On the shaft of a downward-facing servo motor sits a pulley that also has to drive a brake disc. Heights from the belt's lower edge.

The motor's face is at 22. Its shaft is 8 mm, with two flats at right angles, and ends at −3; a 10 mm shoulder ends at 19. The motor plate's underside is at 18, with a 30.3 mm hole round the shaft.

The belt is 3GT, 9 wide and 339 long, to a 40-tooth pulley without flanges at 114 mm. Press-on guide rings are available: 26 mm bore, 1 thick.

The brake's disc has a 12.08 mm square hole and lies at −14 to −11; it must float up and down freely. The brake's body has an 18 mm bore from −6 down. It holds 0.32 N m; the motor peaks at 1 N m. The drive reverses all day. We need 1,200 a year.

The belt's length settles the teeth: (339 − 2 x 114) / 1.5 = 74 for both pulleys, so 34 here.

The brake lies below the end of the motor's shaft, so the pulley itself reaches down to it. Its lower end is a hub milled to a 12 mm square, from −16 to −3, on which the disc floats with 0.08 mm of play. The hub's corners are turned to 16.8, which clears the brake's 18 mm bore. Making pulley and hub in one piece leaves no joint between brake and belt.

The other pulley has no flanges, so this one guides the belt. Next to the teeth are two seats of 26.07 mm, on which the rings press 0.07 tight, 11 mm apart for the 9 mm belt.

Above, a 20 mm hub stops against the motor's shoulder. Two M3 set screws at 15, just under the plate, bear on the flats. Turned from toothed 7075 bar for low inertia, and anodised.

The model, in build123d:

```python
"""Lift motor pulley. Its lower end is the square hub of the brake."""

import functools
import math
from types import SimpleNamespace as Sizes
from build123d import *

def circle(radius, count, start=0.0, at=(0, 0)):
    """Evenly spaced points on a bolt circle."""
    turns = [math.radians(start + 360 * k / count) for k in range(count)]
    return [(at[0] + radius * math.cos(a), at[1] + radius * math.sin(a)) for a in turns]


MOTOR_100 = Sizes(frame=40, corner=26.5, flange=4, body=55, encoder=20, pilot=30, pilot_h=2.5, bolts=circle(23, 4, 45), screw=4,
                  shaft=8, shaft_l=25, shoulder=10, shoulder_h=3, key=(2, 10, 14), end_screw=3, rotor=20)
BELT_PITCH = 3
CORD_DEPTH = 0.38
GROOVE = Sizes(bottom=0.85, flank=1.52, offset=0.61, tip=0.25, play=0.02)  # radii of the 3GT tooth, 1.14 high; the groove has this play a side
Z_BELT = Sizes(length=339, width=9, z=265, small=34, large=40)


def pitch_r(teeth):
    return teeth * BELT_PITCH / math.pi / 2


def tip_r(teeth):
    return pitch_r(teeth) - CORD_DEPTH


DECK_Z = 287
BRAKE_SQUARE = 12
LARGE_FLANGE = (36, 26, 0.07)


def lathe_shape(profile):
    return Solid.revolve(Face(Wire.make_polygon([(r, 0, z) for r, z in profile])), 360, Axis.Z)


def turned(profile, points=((0, 0),), mode=Mode.ADD, on=Plane.XY):
    """A profile of (radius, height) revolved about each point."""
    with Locations(*[on.location * Pos(x, y) for x, y in points]):
        add(lathe_shape(profile), mode=mode)


def holes(points, d, z0, z1, on=Plane.XY):
    turned([(0, z0), (d / 2, z0), (d / 2, z1), (0, z1)], points, Mode.SUBTRACT, on)


def level(z):
    return Plane.XY.offset(z)


@functools.cache
def pulley_section(teeth):
    """Across a pulley with the 3GT groove: a round bottom, two flanks and two rounded tips, all tangent. A groove lies on +x."""
    rim, flank, bottom = tip_r(teeth), GROOVE.flank + GROOVE.play, GROOVE.bottom + GROOVE.play
    flank_centre = Vector(rim, -GROOVE.offset)
    bottom_centre = Vector(rim - math.sqrt((flank - bottom) ** 2 - GROOVE.offset ** 2), 0)
    a, b, c = rim - GROOVE.tip, flank_centre.length, flank + GROOVE.tip
    tip_centre = (flank_centre * (a / b)).rotate(Axis.Z, math.degrees(math.acos((a * a + b * b - c * c) / (2 * a * b))))
    low, high = (flank_centre + (centre - flank_centre).normalized() * flank for centre in (bottom_centre, tip_centre))
    land, other = tip_centre * (rim / a), lambda p: Vector(p.X, -p.Y)
    arcs = [(other(land), other(high), other(tip_centre)), (other(high), other(low), other(flank_centre)), (other(low), low, bottom_centre),
            (low, high, flank_centre), (high, land, tip_centre), (land, other(land).rotate(Axis.Z, 360 / teeth), Vector())]
    pitch = [Edge.make_three_point_arc(p, centre + ((p + q) / 2 - centre).normalized() * (p - centre).length, q) for p, q, centre in arcs]
    return Face(Wire([arc.rotate(Axis.Z, 360 * k / teeth) for k in range(teeth) for arc in pitch]))


def toothed(teeth, profile):
    """A pulley turned from toothed bar; where its profile passes outside the teeth, they stay."""
    low, high = min(z for _, z in profile), max(z for _, z in profile)
    extrude(pulley_section(teeth).moved(Pos(0, 0, low - 1)), amount=high - low + 2, dir=(0, 0, 1))
    turned(profile, mode=Mode.INTERSECT)


def past_teeth(teeth):
    return tip_r(teeth) + 0.5


def set_screw_holes(z, reach):
    """Two M3 at right angles, for the flats of a motor shaft."""
    holes([(0, z)], 3, 0, reach, Plane.YZ)
    holes([(0, z)], 3, -reach, 0, Plane.XZ)


def bored(outside, bore, low, high):
    """A profile closed through its bore, with a lead-in at each end."""
    return [(bore / 2 + 0.3, low), *outside, (bore / 2 + 0.3, high), (bore / 2, high - 0.3), (bore / 2, low + 0.3)]


PULLEY_BORE = MOTOR_100.shaft + 0.01
LIFT_HUB = Sizes(d=20, bottom=-16, screw=15, stub=16.8, top=DECK_Z - MOTOR_100.shoulder_h - Z_BELT.z)  # its top stops on the motor's shoulder


def lift_motor_pulley_profile():
    seat_r, rim, top = sum(LARGE_FLANGE[1:]) / 2, past_teeth(Z_BELT.small), Z_BELT.width + 1
    return [(LIFT_HUB.stub / 2, LIFT_HUB.bottom), (LIFT_HUB.stub / 2, -2), (seat_r, -2), (seat_r, -1), (rim, -1), (rim, top), (seat_r, top), (seat_r, top + 1),
            (LIFT_HUB.d / 2, top + 1), (LIFT_HUB.d / 2, LIFT_HUB.top)]


with BuildPart() as pulley:
    toothed(Z_BELT.small, bored(lift_motor_pulley_profile(), PULLEY_BORE, LIFT_HUB.bottom, LIFT_HUB.top))
    with BuildSketch(level(LIFT_HUB.bottom)):
        Circle(LIFT_HUB.stub)
        Rectangle(BRAKE_SQUARE, BRAKE_SQUARE, mode=Mode.SUBTRACT)
    extrude(amount=-3 - LIFT_HUB.bottom, mode=Mode.SUBTRACT)
    set_screw_holes(LIFT_HUB.screw, LIFT_HUB.d)

result = pulley.part
```
